A drone's camera must come off from below as one unit, and this piece joins it to the belly. The camera's vertical axis is the datum. Three rubber dampers with 20 mm bases and M4 studs stand on the piece, 84 mm out at 30, 150 and 270 degrees, in slots 21 mm wide in the belly plate. That plate has six M3 nuts: along each damper's line 71 mm out, 17.5 mm to either side. The camera's drum enters from below, with a socket that reaches 56 mm from the axis; its turning arm sweeps 53 mm at this level. A band loops under the camera, held by two thumb screws, and comes off before it; it stands 84 mm to the left and right, 20 to 45 mm behind the axis. The payload weighs up to 2 kg and landings reach 3 g. Fifty a year are built.

Flat sheet is enough, because the load enters close to the screws. At 3 g each damper presses with 2 × 29.4 / 3 = 20 N, 13 mm outside the screw line. That gives 260 N mm on a section of about 42 × 1.2 mm, or 26 MPa in 6061.

The plate is a ring of 138 mm with a 118 mm bore. The drum's socket passes with 3 mm to spare, and the turning arm has nearly 6 mm.

Three lobes carry the dampers and cover the belly's slots. Each ends in a 10.5 mm radius, just wider than the damper's base; 11.5 mm would touch the band beside it.

It is laser-cut from 1.2 mm sheet, its edges are chamfered because crews handle it, and it is painted. Six 3.4 mm holes take the screws.

The part in CadQuery (millimetres):

```python
"""Payload plate. The camera, or another payload, comes off with this plate: six screws from below and one plug. The edges are broken 0.25 when it is made"""

import math
import cadquery as cq

SHEET = 1.2
GIMBAL_HOLE_D, PAYLOAD_R, DAMPER_PORT = 118, 69, 21
PAYLOAD_LOBE, PAYLOAD_SCREW = [(55, 29), (75, 23), (84, 10.5)], (71, 17.5)  # along each damper's line, and across
DAMPER_R = 84
DAMPER_ANGLES = (30, 150, 270)
SIDES = (1, -1)


def sin(degrees):
    return math.sin(math.radians(degrees))


def cos(degrees):
    return math.cos(math.radians(degrees))


def polar(radius, angles):
    return [(radius * cos(a), radius * sin(a)) for a in angles]


PAYLOAD_SCREWS = [
    (PAYLOAD_SCREW[0] * cos(a) - s * PAYLOAD_SCREW[1] * sin(a), PAYLOAD_SCREW[0] * sin(a) + s * PAYLOAD_SCREW[1] * cos(a))
    for a in DAMPER_ANGLES
    for s in SIDES
]

lobe = (
    cq.Workplane("XY")
    .polyline(PAYLOAD_LOBE)
    .threePointArc((DAMPER_R + DAMPER_PORT / 2, 0), (DAMPER_R, -DAMPER_PORT / 2))
    .polyline([(x, -y) for x, y in reversed(PAYLOAD_LOBE)])
    .close()
    .extrude(SHEET)
)

sheet = cq.Workplane("XY").circle(PAYLOAD_R).extrude(SHEET)
for angle in DAMPER_ANGLES:
    sheet = sheet.union(lobe.rotate((0, 0, 0), (0, 0, 1), angle))

result = (
    sheet.faces(">Z")
    .workplane(origin=(0, 0, SHEET))
    .hole(GIMBAL_HOLE_D)
    .pushPoints(polar(DAMPER_R, DAMPER_ANGLES))
    .hole(4.5)
    .pushPoints(PAYLOAD_SCREWS)
    .hole(3.4)
)
```
